Across the top of a small rover's frame lies a beam that carries the pivot of its levelling bar. The frame is 95 mm wide over its two 6 mm sides and open between them, with a level M3 hole through each side 5 mm below the top; the bar turns about 12° each way on an upright M3 screw at mid-width, over a sleeve whose 10 mm flange rests on the beam. When a 50 N set-down load lands 7 mm off the suspension's axis, the bar's links, on 31 mm levers, load that pivot with about 11 N along the rover, 15 mm above the frame's top; it works in dry air, and two are made a year.

A bridge with two ears lets one screw on each side hold it to the existing holes, and the ears keep it from sliding sideways. The top is 4 mm thick and 12 mm wide, so the sleeve's 10 mm flange has full support. The ears reach 10 mm down, and the gap between them is 95.2 mm, a slip fit over the frame.

This load bends the beam along the rover: 11 N x 95 mm / 4 = 0.26 N m. Across the pivot hole the section modulus is about 94 mm³, so the bending stress is under 3 MPa. The load's height twists each half with 5.5 N x 13 mm = 0.07 N m, under 2 MPa more, and PLA is ample.

The way it is printed matters more. Standing on its ears, or on its top, it would have layers that split at the corners. I print it on its front face, so that each layer runs along the top and round into both ears.

The part in FreeCAD (millimetres):

```python
"""Cross member. Origin under its middle, on the frame's top."""

import FreeCAD as App
import Part
from FreeCAD import Vector

M3_CLEAR = 3.4
M3_SNUG = 3.2
SLIP = 0.2  # between printed pieces that are screwed together
HALF_WIDTH = 47.5
RAIL = 10
MEMBER_W = 12
MEMBER_T = 4
EAR_T = 4

span = HALF_WIDTH + SLIP / 2
end = HALF_WIDTH + EAR_T

member = Part.makeBox(MEMBER_W, 2 * end, MEMBER_T + RAIL, Vector(-MEMBER_W / 2, -end, -RAIL))
long_edges = [e for e in member.Edges if e.BoundBox.XLength > MEMBER_W / 2]
member = member.makeFillet(1, long_edges)

gap = Part.makeBox(MEMBER_W + 2, 2 * span, RAIL + 1, Vector(-MEMBER_W / 2 - 1, -span, -RAIL - 1))
middle_hole = Part.makeCylinder(M3_SNUG / 2, MEMBER_T + 2, Vector(0, 0, -1))
ear_holes = Part.makeCylinder(
    M3_CLEAR / 2, 2 * end + 2, Vector(0, -end - 1, -RAIL / 2), Vector(0, 1, 0)
)
member = member.cut(gap).cut(middle_hole).cut(ear_holes)

result = member.removeSplitter()
Part.show(result)
```
